- Job: the stationary backbone of one jug lane in a palletizing gripper. It holds the lane's jaw gear and props two cross shafts. 20 a year.
- Datum: x along the lane from midway between two beams, z up from grip level.
- Beams: 60 mm wide, centred at x = ±70, undersides at z = 218. Each has a cross groove 14.1 mm wide and 1.5 mm deep, and an M8 clearance hole at x = ±48.
- Shaft hubs: 28.06 mm press seats, 14 mm long, at x = ±70, z = 140.
- Jaw forks: 14.1 mm gap, 18 mm long, centred at x = -422 and 221, floor at z = 86, M6 bolts at z = 100 and 117.
- Cylinder bracket: underside at z = 146, M6 bolts at x = 184 and 211.
- Passing through: a turning 16 mm shaft at x = -140, z = 140; M6 rods at x = -18 and 32, z = 200; one slides, the other is held here by flange nuts.
- Passing below: ties at x = -408 to -393 and 193 to 208, tops at z = 108.
- Load: 330 N down, 45 N sideways at the jaws. Wiped-down food hall.

The finger must link points 643 mm apart and stay light, so it is one profile milled from 6061-T6 plate, faced to 14 mm to suit the forks.

- **Crest:** it rises to z = 219.5 and fills the 1.5 mm grooves, which square the finger to the beams. Two M8 threads, 17 mm deep, take the bolts; 330 N is little for them.
- **Underside:** it runs at z = 111, 3 mm above the ties, and drops to z = 86 only at the two fork noses.
- **Back:** it slopes from 135 mm at the tip to 175 mm near the beams, where bending is greatest.
- **Pockets:** 5.5 mm deep from both faces. They leave a 3 mm web and rims of about 5 mm, with solid metal round the hub seats.
- **Holes:** 20 mm round the turning shaft leaves 2 mm all round; 8.5 mm lets the M6 rods through.

All through holes run square to the faces. The two hub seats are bored to 28 H7, at most 28.021 mm, because a drill cuts too wide for a press fit of 0.06 mm; the others are drilled. The M8 and M6 threads go in from above.

The part in build123d (millimetres):

```python
"""Fixed finger."""

from build123d import *

BEAM_Z = 218
CROSS_X = 70
CROSS_Z = 140
POCKET_R = 6.5
FINGER_T, FINGER_TIP, FINGER_TAIL, FINGER_LOW, FINGER_NOSE = 14, -438, 230, 111, 86
TIP_TOP, BACK_Z, BACK_X, TAIL_TOP, TAIL_X = 135, 175, 106, 146, 172
CREST_HALF = 56
CREST_GROOVE = 1.5
FIXING_X = 48
POCKET_DEPTH, POCKET_RIM, POCKET_X = 5.5, 5, ((-352, -158), (-47, 47), (95, 168))
HUB_SEAT = 28
FORK_T = 18
FORK_BOLT_Z = (100, 117)
FORK_X = (-422, FINGER_TAIL - FORK_T / 2)
BRACKET_BOLT_X = (184, 211)
DRAG_X, DRAG_Z, DRAG_HOLE = (-18, 32), 200, 8.5
SYNC_X = -140
SYNC_D = 16
UP = (0, 0, 1)
LEFT = (0, -1, 0)
HANGS = (Align.CENTER, Align.CENTER, Align.MAX)
SIDES = (-1, 1)
COARSE = {4: 0.7, 5: 0.8, 6: 1, 8: 1.25, 10: 1.5, 12: 1.75}
CLEAR = {4: 4.5, 5: 5.5, 6: 6.6, 8: 9, 10: 11}


def at(way, points, toward=None):
    """Places whose z points out of the work, as a screw's does; their x points toward."""
    return [Plane(origin=p, x_dir=toward, z_dir=way).location for p in points]


def outline(corners):
    """A closed outline through (u, v) or (u, v, corner radius)."""
    with BuildSketch() as shape:
        Polygon(*[c[:2] for c in corners], align=None)
        for c in corners:
            if len(c) > 2:
                fillet(shape.vertices().sort_by_distance((*c[:2], 0))[0], c[2])
    return shape.sketch


def drill(places, d, depth):
    with Locations(*places):
        Cylinder(d / 2, depth, align=HANGS, mode=Mode.SUBTRACT)


def sink(places, d, mouth):
    """A 90 degree cone from mouth down to d."""
    with Locations(*places):
        Cone(d / 2, mouth / 2, (mouth - d) / 2, align=HANGS, mode=Mode.SUBTRACT)


def seat(places, d, depth, lead=0.5):
    drill(places, d, depth)
    sink(places, d, d + 2 * lead)


def tap(places, d, depth, pitch=None):
    """A blind thread, with its core drilled three pitches on."""
    pitch = pitch or COARSE[d]
    drill(places, d, depth)
    drill(places, round(d - pitch + 0.01, 1), depth + 3 * pitch)


def pocket(plane, outlines, depth):
    """Sunk from the plane, along its normal if depth is positive."""
    for shape in outlines:
        extrude(plane * shape, amount=depth, dir=plane.z_dir, mode=Mode.SUBTRACT)


def finger_back(x):
    """Height of the finger's sloping back at x."""
    if x < 0:
        return TIP_TOP + (BACK_Z - TIP_TOP) * min(1, (x - FINGER_TIP) / (-BACK_X - FINGER_TIP))
    return BACK_Z + (TAIL_TOP - BACK_Z) * max(0, (x - BACK_X) / (TAIL_X - BACK_X))


def finger_pockets():
    low = FINGER_LOW + POCKET_RIM
    (x0, x1), (x2, x3), (x4, x5) = POCKET_X
    tops = (((x1, finger_back(x1) - POCKET_RIM), (x0, finger_back(x0) - POCKET_RIM)),
            ((x3, DRAG_Z - 12), (x2, DRAG_Z - 12)),
            ((x5, finger_back(x5) - POCKET_RIM), (BACK_X, BACK_Z - 3 * POCKET_RIM), (x4, BACK_Z - 3 * POCKET_RIM)))
    return [outline([(*c, POCKET_R) for c in ((near, low), (far, low), *top)]) for (near, far), top in zip(POCKET_X, tops)]


def finger_plate(crest):
    front_nose, rear_nose, half = FORK_X[0] + FORK_T / 2 + 1, FINGER_TAIL - FORK_T - 1, FINGER_T / 2
    with BuildPart() as finger:
        with BuildSketch(Plane.XZ):
            add(outline([(FINGER_TIP, FINGER_NOSE), (front_nose, FINGER_NOSE), (front_nose, FINGER_LOW, 6.5), (rear_nose, FINGER_LOW, 6.5), (rear_nose, FINGER_NOSE), (FINGER_TAIL, FINGER_NOSE),
                         (FINGER_TAIL, TAIL_TOP), (TAIL_X, TAIL_TOP, 6.5), (BACK_X, BACK_Z), (CREST_HALF, BACK_Z, 6.5), (CREST_HALF, crest, 2), (-CREST_HALF, crest, 2), (-CREST_HALF, BACK_Z, 6.5),
                         (-BACK_X, BACK_Z), (FINGER_TIP, TIP_TOP)]))
        extrude(amount=half, both=True)
        for s in SIDES:
            pocket(Plane.XZ.offset(s * half), finger_pockets(), -s * POCKET_DEPTH)
        seat(at(LEFT, [(s * CROSS_X, -half, CROSS_Z) for s in SIDES]), HUB_SEAT, FINGER_T)
        drill(at(LEFT, [(SYNC_X, -half, CROSS_Z)]), SYNC_D + 4, FINGER_T)
        drill(at(LEFT, [(x, -half, DRAG_Z) for x in DRAG_X]), DRAG_HOLE, FINGER_T)
        drill(at(LEFT, [(x, -half, z) for x in FORK_X for z in FORK_BOLT_Z]), CLEAR[6], FINGER_T)
        tap(at(UP, [(x, 0, TAIL_TOP) for x in BRACKET_BOLT_X]), 6, 14)
    return finger.part


with BuildPart() as finger:
    add(finger_plate(BEAM_Z + CREST_GROOVE))
    tap(at(UP, [(s * FIXING_X, 0, BEAM_Z + CREST_GROOVE) for s in SIDES]), 8, 17)

result = finger.part
```
